- Pressure block of a miniature pneumatic rotary table; 3,000 a year.
- Datum: table axis (z) and underside; x runs lengthwise.
- Two pistons seal in 8 mm bores along x at y ±6.3, z 9.2. Their seals stay 7.2 to 22.1 from the axis. Air: 0.7 MPa.
- Pinion between them, 9.2 over its teeth. Foot bearing 10 x 2.5 stands at z 2.7, main bearing 21 across at z 16.5, over a turning 16.8 flange that reaches down to z 15.
- Bearing cap above: M2 screws on 16 x 19.
- End covers, 28.2 wide, z 0.9 to 15.5, 4 thick, inner faces at x ±24. M2 screws at (y, z): both ends (±3.3, 3.2); stop end also (0, 12.6), (±12.2, 6.4); far end (0, 13).
- Two M3 air fittings in front, each feeding diagonally opposite chambers; M3 x 3 plugs, set with sealant, shut the matching two ports in the rear. The far cover crosses the flows from y ±8.6, z 3.1.
- M3 vacuum fitting for the gear space.
- Host screws 37 apart: M3 from above or M4 from below.
- 4 mm round switches beside the pistons.

The switches need undercut slots along both sides, so I start from a 6063-T6 profile, 30 x 18, with the slots in its section. It is sawn, milled to 55.6 long, drilled, reamed and anodised.

The bores run straight through. Each mouth opens to 8.4 with a 30 degree lead-in, so seals enter without being cut. The gear room is 11 across and cuts into the bores only 5.0 either side of the axis, short of the seals' 7.2.

A gallery runs under each bore: 3.5 wide from the stop end, where it opens into the port, and 2.7 from the far end, where it passes behind the other port. That port has its own 1.2 drilling to the bore's end. The wall between bore and wide gallery is 0.7; at 0.7 MPa that is ample.

The covers sit in pockets 3.8 deep, with recesses for gaskets in their floors. The vacuum port is drilled through into the rear bore at mid-length, where no seal passes.

The model, in CadQuery:

```python
"""Body."""

import math
import cadquery as cq

TAP_DRILL = {2: 1.6, 2.5: 2.05, 3: 2.5, 4: 3.3}
DRILL_POINT = 140
EDGE = 0.2  # broken edges and countersinks
LEAD_IN = 0.3  # chamfer on shaft ends and seats
BODY_L, BODY_W, BODY_H = 55.6, 30, 18
BODY_CORNER = 0.4
BORE_Y, BORE_Z = 6.3, 9.2
BORE_D = 8
BORE_MOUTH_D, BORE_MOUTH_DEPTH = 8.4, 0.6  # under it the seals meet an unbroken 30 degree lead-in
SWITCH_D, SWITCH_MOUTH, SWITCH_Y, SWITCH_Z = 4.2, 2.9, 13.2, 13.8  # C-slots for 4 mm round cylinder switches
LINE_W, LINE_DEPTH = 0.4, 0.2  # a fine groove over each bore
MOUNT_X, MOUNT_CBORE_D, MOUNT_CBORE_DEPTH = 18.5, 6, 3.5  # for ISO 4762 M3 screws from above
MOUNT_THREAD, MOUNT_THREAD_DEPTH = 4, 7.4  # 6 of full thread for M4 screws from below
TOP_HOLES = (34, 18.5)
TOP_THREAD, TOP_THREAD_DEPTH, TOP_DRILL_DEPTH = 3, 3.5, 4.3
PIN_SLOT_W, PIN_SLOT_L, PIN_SLOT_DEPTH = 2, 3, 2  # for an ISO 2338 pin of 2
TOP_SLOT_X = -25
UNDER_SLOT_X = -13  # in solid metal, clear of the cover's pocket
CENTRING_D, CENTRING_DEPTH = 5, 1.5  # in the underside
PORT_X, PORT_Z, PORT_THREAD, PORT_SINK = 17.5, 4.5, 3, 0.4
PORT_THREAD_DEPTH, PORT_DEPTH = 3.75, 4.5  # for studs up to 3 long
VACUUM_DEPTH = 5.5  # the clean-room vacuum port in the rear side is drilled through into the bore, between the seals
AIR_D = 1.2
STOP_GALLERY_D, STOP_GALLERY_Y, STOP_GALLERY_Z, STOP_GALLERY_DEPTH = 3.5, 9.3, 3.5, 26.5
GALLERY_D, GALLERY_Y, GALLERY_Z, GALLERY_DEPTH = 2.7, 8.6, 3.1, 20.5  # from the far end, past the port there
FEED_Y, FEED_Z = 11.35, 5  # from each far port to its bore's end
FEEDS = {1: (STOP_GALLERY_Y, STOP_GALLERY_Z), -1: (FEED_Y, FEED_Z)}
NOTCH_W = {1: 3, -1: 1.5}  # from each feed into its bore's mouth
POCKET_DEPTH, POCKET_CORNER = 3.8, 3.2
POCKET_HALF = [(14.2, 0.8), (14.2, 7.6), (8.4, 15.6)]
FLOOR_X = BODY_L / 2 - POCKET_DEPTH
LOWER_SCREWS = [(-3.3, 3.2), (3.3, 3.2)]  # either side of the mounting thread
OUTER_SCREWS = [(-12.2, 6.4), (12.2, 6.4)]  # the cover holds a stop bolt for the piston on each bore's axis, midway between one of these and the upper screw
STOP_SCREWS = [(0, 12.6), *LOWER_SCREWS, *OUTER_SCREWS]
FAR_SCREWS = [(0, 13), *LOWER_SCREWS]
COVER_SCREWS = {1: STOP_SCREWS, -1: FAR_SCREWS}
COVER_THREAD_DEPTH, COVER_DRILL_DEPTH = 4.2, 4.8  # 3.4 of full thread for 3.1 of screw
SEAL_ROOM = 0.8
SEAL_PLAY = 0.05
GASKET_CORD, GASKET_BLEND = 0.8, 1
GASKET_EYE_D = GALLERY_D + 0.1  # round the gallery at the far end
PAN_THREAD = 2
MAIN_OD = 21
FOOT_OD, FOOT_B = 10, 2.5
MAIN_Z, FOOT_Z = 16.5, 2.7
OUTER_SHOULDER_D = 19.4
FOOT_SEAT_D = FOOT_OD - 0.01  # N6: the outer ring is pressed in
FLANGE_ROOM_Z = 14.6
GEAR_ROOM_D = 11
FOOT_RELIEF_D, RELIEF_DEPTH = 8.8, 0.4
HOUSING_SCREWS = (16, 19)
HOUSING_THREAD_DEPTH, HOUSING_DRILL_DEPTH = 4.3, 4.9  # 3.5 of full thread for 3 of screw


def end_plane(side, x):
    """The stop end (1) or the far end (-1), seen from outside."""
    return cq.Plane(origin=(side * x, 0, 0), xDir=(0, side, 0), normal=(side, 0, 0))


def turned(*points):
    """A solid through (radius, z) points, revolved about z."""
    return cq.Workplane("XZ").polyline(points).close().revolve(360, (0, 0, 0), (0, 1, 0))


def point_length(d, angle=DRILL_POINT):
    return 0 if angle == 180 else d / 2 / math.tan(math.radians(angle / 2))


def stepped_hole(d, depth, drill_d, drill_depth, angle=DRILL_POINT, sink=EDGE):
    """A countersunk hole down from z = 0, tapped or reamed to d, with its drilling below."""
    return turned((0, 0), (d / 2 + sink, 0), (d / 2, -sink), (d / 2, -depth), (drill_d / 2, -depth),
                  (drill_d / 2, -drill_depth), (0, -drill_depth - point_length(drill_d, angle)))


def tapped_hole(thread, depth, drill_depth):
    return stepped_hole(thread, depth, TAP_DRILL[thread], drill_depth)


def port(thread_depth, depth):
    return stepped_hole(PORT_THREAD, thread_depth, TAP_DRILL[PORT_THREAD], depth, 180, PORT_SINK)


def drilling(d, depth, angle=DRILL_POINT):
    return turned((0, 0), (d / 2, 0), (d / 2, -depth), (0, -depth - point_length(d, angle)))


def at(points, hole):
    """The hole at each point on a workplane."""
    return points.eachpoint(lambda loc: hole.val().moved(loc), True)


def body_section():
    section = (
        cq.Sketch()
        .push([(0, BODY_H / 2)]).rect(BODY_W, BODY_H).reset()
        .vertices().fillet(BODY_CORNER).reset()
        .push([(SWITCH_Y, SWITCH_Z), (-SWITCH_Y, SWITCH_Z)]).circle(SWITCH_D / 2, mode="s").reset()
        .push([(BODY_W / 2, SWITCH_Z), (-BODY_W / 2, SWITCH_Z)])
        .rect(BODY_W - 2 * SWITCH_Y, SWITCH_MOUTH, mode="s").reset()
    )
    for side in (1, -1):
        lips = cq.selectors.BoxSelector((side * (BODY_W / 2 - EDGE), SWITCH_Z - SWITCH_D / 2, -1),
                                        (side * (BODY_W / 2 + EDGE), SWITCH_Z + SWITCH_D / 2, 1))
        section = section.vertices(lips).fillet(EDGE).reset()
    groove = [(-LINE_W / 2, 0), (0, -LINE_DEPTH), (LINE_W / 2, 0), (-LINE_W / 2, 0)]
    return section.push([(BORE_Y, BODY_H), (-BORE_Y, BODY_H)]).polygon(groove, mode="s").reset()


def strip(a, b, width, depth):
    """A round-ended slot from point to point."""
    run = cq.Vector(*b) - cq.Vector(*a)
    middle = ((a[0] + b[0]) / 2, (a[1] + b[1]) / 2, 0)
    angle = math.degrees(math.atan2(run.y, run.x))
    return cq.Workplane("XY", origin=middle).slot2D(run.Length + width, width, angle).extrude(depth)


def blended(outline, radius):
    """The outline with every kink rounded."""
    kinks = []
    for vertex in outline.Vertices():
        a, b = [edge.tangentAt(t) for edge in outline.Edges() for t in (0, 1)
                if (edge.positionAt(t) - vertex.Center()).Length < 1e-4]
        if a.cross(b).Length > math.sin(math.radians(1)):
            kinks.append(vertex)
    return outline.fillet2D(radius, kinks)


def keyhole(end, side, grow):
    """A bore's mouth with its notch and feed, grown all round."""
    y, z = FEEDS[end]
    bore, feed = (side * BORE_Y, BORE_Z), (side * y, z)
    shape = cq.Workplane("XY").moveTo(*bore).circle(BORE_MOUTH_D / 2 + grow).extrude(SEAL_ROOM)
    shape = shape.union(strip(bore, feed, NOTCH_W[end] + 2 * grow, SEAL_ROOM))
    if end > 0:
        shape = shape.union(cq.Workplane("XY").moveTo(*feed).circle(STOP_GALLERY_D / 2 + grow).extrude(SEAL_ROOM))
    return shape


def gasket_recess(end, side):
    """Room for a cord round the keyhole, and at the far end a second one round the gallery."""
    grow = GASKET_CORD + SEAL_PLAY
    shape = keyhole(end, side, grow)
    if end < 0:
        eye = cq.Workplane("XY").moveTo(side * GALLERY_Y, GALLERY_Z).circle(GASKET_EYE_D / 2 + grow).extrude(SEAL_ROOM)
        shape = shape.union(eye)
    outline = blended(shape.faces("<Z").val().outerWire(), GASKET_BLEND - SEAL_PLAY)
    return cq.Solid.extrudeLinear(outline, [], cq.Vector(0, 0, SEAL_ROOM))


gear_floor, foot_r = FOOT_Z + FOOT_B, FOOT_SEAT_D / 2
body = (
    cq.Workplane("XY")
    .box(BODY_L, BODY_W, BODY_H, centered=(True, True, False))
    .edges("|X").fillet(BODY_CORNER)
    .faces("|X").edges().chamfer(EDGE)
)
body = body.intersect(cq.Workplane("YZ").placeSketch(body_section()).extrude(BODY_L, both=True))

# Cylinder bores
body = body.cut(
    cq.Workplane("YZ")
    .pushPoints([(BORE_Y, BORE_Z), (-BORE_Y, BORE_Z)])
    .circle(BORE_D / 2)
    .extrude(BODY_L / 2, both=True)
)

# Main bearing seat, gear room and foot bearing seat
body = body.cut(turned(
    (0, BODY_H), (MAIN_OD / 2 + LEAD_IN, BODY_H), (MAIN_OD / 2, BODY_H - LEAD_IN), (MAIN_OD / 2, MAIN_Z),
    (OUTER_SHOULDER_D / 2, MAIN_Z), (OUTER_SHOULDER_D / 2, FLANGE_ROOM_Z),
    (GEAR_ROOM_D / 2 + LEAD_IN, FLANGE_ROOM_Z), (GEAR_ROOM_D / 2, FLANGE_ROOM_Z - LEAD_IN),
    (GEAR_ROOM_D / 2, gear_floor), (foot_r + EDGE, gear_floor), (foot_r, gear_floor - EDGE), (foot_r, FOOT_Z),
    (FOOT_RELIEF_D / 2, FOOT_Z), (FOOT_RELIEF_D / 2, FOOT_Z - RELIEF_DEPTH), (0, FOOT_Z - RELIEF_DEPTH)))

# Top face
top = cq.Workplane("XY", origin=(0, 0, BODY_H))
mounts = [(-MOUNT_X, 0), (MOUNT_X, 0)]
body = body.cut(at(top.pushPoints(mounts),
                   stepped_hole(MOUNT_CBORE_D, MOUNT_CBORE_DEPTH, TAP_DRILL[MOUNT_THREAD], BODY_H)))
body = body.cut(at(top.rarray(*TOP_HOLES, 2, 2), tapped_hole(TOP_THREAD, TOP_THREAD_DEPTH, TOP_DRILL_DEPTH)))
body = body.cut(at(top.rarray(*HOUSING_SCREWS, 2, 2),
                   tapped_hole(PAN_THREAD, HOUSING_THREAD_DEPTH, HOUSING_DRILL_DEPTH)))

# Pin slots
for origin in ((TOP_SLOT_X, 0, BODY_H - PIN_SLOT_DEPTH), (UNDER_SLOT_X, 0, 0)):
    body = body.cut(cq.Workplane("XY", origin=origin).slot2D(PIN_SLOT_L, PIN_SLOT_W).extrude(PIN_SLOT_DEPTH))

# Underside
body = body.cut(turned((0, 0), (CENTRING_D / 2 + EDGE, 0), (CENTRING_D / 2, EDGE), (CENTRING_D / 2, CENTRING_DEPTH),
                       (0, CENTRING_DEPTH)))
body = (
    body.faces("<Z").workplane(origin=(0, 0, 0))
    .pushPoints(mounts)
    .cskHole(MOUNT_THREAD, MOUNT_THREAD + 2 * EDGE, 90, depth=MOUNT_THREAD_DEPTH)
)

for side in (-1, 1):
    outward = cq.Plane(origin=(0, side * BODY_W / 2, PORT_Z), xDir=(1, 0, 0), normal=(0, side, 0))
    body = body.cut(at(cq.Workplane(outward).pushPoints([(PORT_X, 0), (-PORT_X, 0)]),
                       port(PORT_THREAD_DEPTH, PORT_DEPTH)))

# Vacuum port
rear = cq.Plane(origin=(0, BODY_W / 2, BORE_Z), xDir=(1, 0, 0), normal=(0, 1, 0))
body = body.cut(at(cq.Workplane(rear).pushPoints([(0, 0)]), port(PORT_THREAD_DEPTH, VACUUM_DEPTH)))

# Each end: cover pocket, gasket recesses, bore mouths, air drillings and screw holes
for end in (1, -1):
    floor, seat = end_plane(end, FLOOR_X), end_plane(end, FLOOR_X - SEAL_ROOM)
    pocket = (
        cq.Workplane(floor)
        .polyline([*POCKET_HALF, *[(-y, z) for y, z in reversed(POCKET_HALF)]]).close()
        .extrude(POCKET_DEPTH)
        .edges("|X").fillet(POCKET_CORNER)
    )
    body = body.cut(pocket)
    for side in (1, -1):
        bore, feed = ((side * y, z) for y, z in ((BORE_Y, BORE_Z), FEEDS[end]))
        notch = strip(bore, feed, NOTCH_W[end], -BORE_MOUTH_DEPTH)
        body = body.cut(cq.Workplane(obj=gasket_recess(end, side).moved(cq.Location(seat))))
        body = body.cut(cq.Workplane(obj=notch.val().moved(cq.Location(seat))))
        body = body.cut(at(cq.Workplane(seat).pushPoints([bore]), drilling(BORE_MOUTH_D, BORE_MOUTH_DEPTH, 60)))
        if end > 0:
            body = body.cut(at(cq.Workplane(seat).pushPoints([feed]), drilling(STOP_GALLERY_D, STOP_GALLERY_DEPTH)))
        else:
            body = body.cut(at(cq.Workplane(seat).pushPoints([feed]), drilling(AIR_D, FLOOR_X - SEAL_ROOM - PORT_X)))
            body = body.cut(at(cq.Workplane(seat).pushPoints([(side * GALLERY_Y, GALLERY_Z)]),
                               drilling(GALLERY_D, GALLERY_DEPTH)))
    body = body.cut(at(cq.Workplane(floor).pushPoints(COVER_SCREWS[end]),
                       tapped_hole(PAN_THREAD, COVER_THREAD_DEPTH, COVER_DRILL_DEPTH)))

result = body
```
